Please design the bearing housing for the pivots that carry the table's upper frame. There are four per table, 1,200 a year.

It goes crosswise through a steel tube 50 mm wide and 30 mm high with a 2.5 mm wall; use the tube's centre as datum. Two flanged plastic bushes press in, one from each end: 12 mm bore, 16 mm outside, 15 mm shank, 2 mm flange. A 12 mm shoulder screw runs through both. Between the screw's head and the stud it is screwed into there are 64 mm, flanges included.

Each pivot carries up to 3.5 kN and turns slowly through about 107 degrees. The two pivots at each end of the frame must share one axis once the frame is finished.

A 2.5 mm tube wall can't hold a 15 mm bush, so the bushes need a solid seat right through the tube.

The sleeve is a 58 mm length of 22 mm round S355 bar with a 16 mm bore. The tube is 25 mm high inside, so 22 mm fits between its upper and lower walls and still leaves 3 mm of steel round the bushes. It stands 4 mm proud on each side, which gives a ledge for a fillet weld on both faces of the tube. With the two flanges it fills 62 of the 64 mm, so the joint turns freely.

Sawing and drilling are enough beforehand, but the drill is 15 mm, not 16. The model shows the finished bore; a sleeve drilled to that size would leave the reamer nothing to cut, while 15 mm leaves it 0.5 mm all round. Welding pulls the bore out of round and out of line, so it is reamed afterwards, in line with its partner across the frame. The bore is masked when the frame is powder coated.

The model, in FreeCAD:

```python
"""Hanger sleeve."""

import FreeCAD as App
import Part
from FreeCAD import Vector

HANGER = (50, 30, 2.5)
BUSH_D = 16
BUSH_SLEEVE, PROUD = 22, 4  # each pair of bushes sits in a sleeve that is welded through its tube

half = HANGER[0] / 2 + PROUD

X = Vector(1, 0, 0)
sleeve = Part.makeCylinder(BUSH_SLEEVE / 2, half, Vector(0, 0, 0), X)
bore = Part.makeCylinder(BUSH_D / 2, half, Vector(0, 0, 0), X)
side = sleeve.cut(bore)

result = side.fuse(side.mirror(Vector(0, 0, 0), X))
Part.show(result)
```
